Table of a ball screw slide, 300 a year. Datum: its centre, at the height of the guide blocks' tops; x along travel, sizes in mm.

- Four blocks, 34 wide, at x ±38, y ±55; M4 on 26 x 26. One pair needs a reference edge.
- Nut housing: 64 wide, x -34 to 23.5, top at +4; M5 at x ±15, y ±16. Two 4 mm dowels at y ±24 stand 4 proud and take 890 N.
- Nut flange, to +6, at the -x end; key and grease gun must reach it from there, 36 each side.
- At both ends it passes over screw supports, 36 wide, top at +4.
- Payload, 50 kg: M5 on 70 x 152. A fixed cover strip, 140 wide, runs beneath it at +17.
- Sensor flag: two M3, 20 apart, under the +y edge.

Length at most 157.

The strip has to pass between table and payload, so the payload sits on two lips, 8 mm wide and 6 mm high, topping out at +19. They are 144 mm apart and start at the blocks' outer edges, so the load hardly bends the plate. That makes it 160 mm wide; I take 156 mm of length.

It is milled from 6061-T6 plate and anodised. Over the blocks it is 13 mm thick. The housing seat is 4 mm deep. Toward each end the channel drops to 7 mm: 44 mm wide over the support, and the full 74 mm on the flange side for key and grease gun.

Two skirts reach 2 mm down. One is the reference edge; the other leaves its blocks 0.5 mm, so that the rails don't fight each other. One dowel gets a hole and the other a slot across the travel: both take thrust, but their spacing needn't match exactly. Screw heads are sunk below the table.

The model, in build123d:

```python
"""Carriage."""

import math
from build123d import *

PITCH = {2: 0.4, 3: 0.5, 4: 0.7, 5: 0.8, 6: 1, 8: 1.25}
CLEAR = {3: 3.4, 4: 4.5, 5: 5.5, 6: 6.6, 8: 9}
COUNTERBORE = {3: 6, 4: 7.5, 5: 10, 6: 11, 8: 14}
SHORT_TAP = {3: 6, 4: 8, 5: 10, 6: 12}  # depth of a blind thread
RUN_OUT = 3  # pitches that the drill goes past a blind thread
POINT = 140  # drill point
EDGE_BREAK = 0.3
LEDGE = 31  # rail seats
AXIS = 45  # height of the screw
RAIL_Y = 55
BLOCK_H = 28
BLOCK_W = 34
BLOCK_HOLES = 26
BLOCK_X = 38  # from the carriage's middle
CARRIAGE_L = 156
CARRIAGE_W = 160
CARRIAGE_T = 13
LIP_W = 8
LIP_H = 6
LIP_HOLE_X = 35  # M5, for the payload
LIP_HOLE_Y = (CARRIAGE_W - LIP_W) / 2
SKIRT_H = 2  # one skirt is the blocks' reference edge
SKIRT_PLAY = 0.5  # at the other pair of blocks
BLOCK_SINK = 5.2
HOUSING_SINK = 5.2
HOUSING_HOLES = (30, 32)  # along, across
FLAG_X = 10  # M3 under the +y skirt, for the flag that trips the buyer's sensors
SEAT_W = 74  # channel for the nut housing
WAY_FROM = 30  # from here to each end the channel is deeper
WAY_DEEP = 7  # passes over the supports; at the far end it also lets key and grease gun reach the nut
WAY_W = 44  # at the motor end
POCKET_R = 4.5
CARRIAGE_Z = LEDGE + BLOCK_H
HOUSING_H = 36
SEAT_DEEP = AXIS + HOUSING_H / 2 - CARRIAGE_Z
DOWEL_L = 12
DOWEL_Y = 24
DOWEL_SET = 8  # pressed into the housing
DOWEL_SLIP = 4.02
DOWEL_SLOT = 1.5  # the carriage has one hole and one slot
DOWEL_SLOT_W = 4.06
DOWEL_DEEP = DOWEL_L - DOWEL_SET + 1
DOWEL_DRILL = 3.8
REAM_RUN_OUT = 1.5
UP = (Align.CENTER, Align.CENTER, Align.MIN)
SIDES = (1, -1)


def both(x, y):
    return [(x, side * y) for side in SIDES]


def four(x, y):
    return both(-x, y) + both(x, y)


BLOCKS = four(BLOCK_X, RAIL_Y)
BLOCK_SCREWS = [(x + u, y + v) for x, y in BLOCKS for u, v in four(BLOCK_HOLES / 2, BLOCK_HOLES / 2)]
HOUSING_SCREWS = four(HOUSING_HOLES[0] / 2, HOUSING_HOLES[1] / 2)
DOWELS = both(0, DOWEL_Y)
LIP_HOLES = four(LIP_HOLE_X, LIP_HOLE_Y)
FLAG_HOLES = [(side * FLAG_X, LIP_HOLE_Y) for side in SIDES]
PAST_END = CARRIAGE_L / 2 + 2 * POCKET_R
WAYS = ((-PAST_END, -WAY_FROM, SEAT_W), (WAY_FROM, PAST_END, WAY_W))  # from, to, width; each is open at its end


def blind_hole(d, depth, core, drilled):
    """Runs down from z = 0: d wide to depth, then as the drill left it."""
    tip = core / 2 / math.tan(math.radians(POINT / 2))
    with BuildPart() as hole:
        with BuildSketch(Plane.XZ):
            Polygon((0, 0), (0, -drilled - tip), (core / 2, -drilled), (core / 2, -depth), (d / 2, -depth), (d / 2, 0), align=None)
        revolve(axis=Axis.Z)
    return hole.part


def tapped_hole(d, depth=None):
    depth = depth or SHORT_TAP[d]
    return blind_hole(d, depth, d - PITCH[d], depth + RUN_OUT * PITCH[d])


def dowel_hole(d, depth):
    return blind_hole(d, depth, DOWEL_DRILL, depth + REAM_RUN_OUT)


def facing(at, normal):
    return Plane(origin=at, z_dir=normal).location


def circles(part, d):
    return part.edges().filter_by(GeomType.CIRCLE).filter_by(lambda e: abs(e.radius - d / 2) < 0.001)


with BuildPart() as carriage:
    with BuildSketch(Plane.YZ):
        with Locations((0, -SKIRT_H)):
            Rectangle(CARRIAGE_W, SKIRT_H + CARRIAGE_T + LIP_H, align=(Align.CENTER, Align.MIN))
        with Locations((0, CARRIAGE_T)):
            Rectangle(CARRIAGE_W - 2 * LIP_W, LIP_H, align=(Align.CENTER, Align.MIN), mode=Mode.SUBTRACT)
        with Locations((RAIL_Y + BLOCK_W / 2, 0)):
            Rectangle(2 * RAIL_Y + BLOCK_W + SKIRT_PLAY, SKIRT_H, align=(Align.MAX, Align.MAX), mode=Mode.SUBTRACT)
    extrude(amount=CARRIAGE_L / 2, both=True)
    Box(CARRIAGE_L, SEAT_W, SEAT_DEEP, align=UP, mode=Mode.SUBTRACT)
    with BuildSketch():
        for start, stop, width in WAYS:
            with Locations(((start + stop) / 2, 0)):
                RectangleRounded(stop - start, width, POCKET_R)
    extrude(amount=WAY_DEEP, mode=Mode.SUBTRACT)
    with Locations(facing((*DOWELS[0], SEAT_DEEP), (0, 0, -1))):
        add(dowel_hole(DOWEL_SLIP, DOWEL_DEEP), mode=Mode.SUBTRACT)
    with BuildSketch(Plane.XY.offset(SEAT_DEEP)):
        with Locations(DOWELS[1]):
            SlotCenterToCenter(DOWEL_SLOT, DOWEL_SLOT_W, rotation=90)
    extrude(amount=DOWEL_DEEP, mode=Mode.SUBTRACT)
    chamfer([edge for d in (DOWEL_SLIP, DOWEL_SLOT_W) for edge in circles(carriage, d).group_by(Axis.Z)[0]], EDGE_BREAK)
    with Locations([facing((x, y, -SKIRT_H), (0, 0, -1)) for x, y in FLAG_HOLES]):
        add(tapped_hole(3), mode=Mode.SUBTRACT)
    with Locations([(x, y, CARRIAGE_T) for x, y in BLOCK_SCREWS]):
        CounterBoreHole(CLEAR[4] / 2, COUNTERBORE[4] / 2, BLOCK_SINK)
    with Locations([(x, y, CARRIAGE_T) for x, y in HOUSING_SCREWS]):
        CounterBoreHole(CLEAR[5] / 2, COUNTERBORE[5] / 2, HOUSING_SINK)
    with Locations([(x, y, CARRIAGE_T + LIP_H) for x, y in LIP_HOLES]):
        add(tapped_hole(5), mode=Mode.SUBTRACT)

result = carriage.part
```
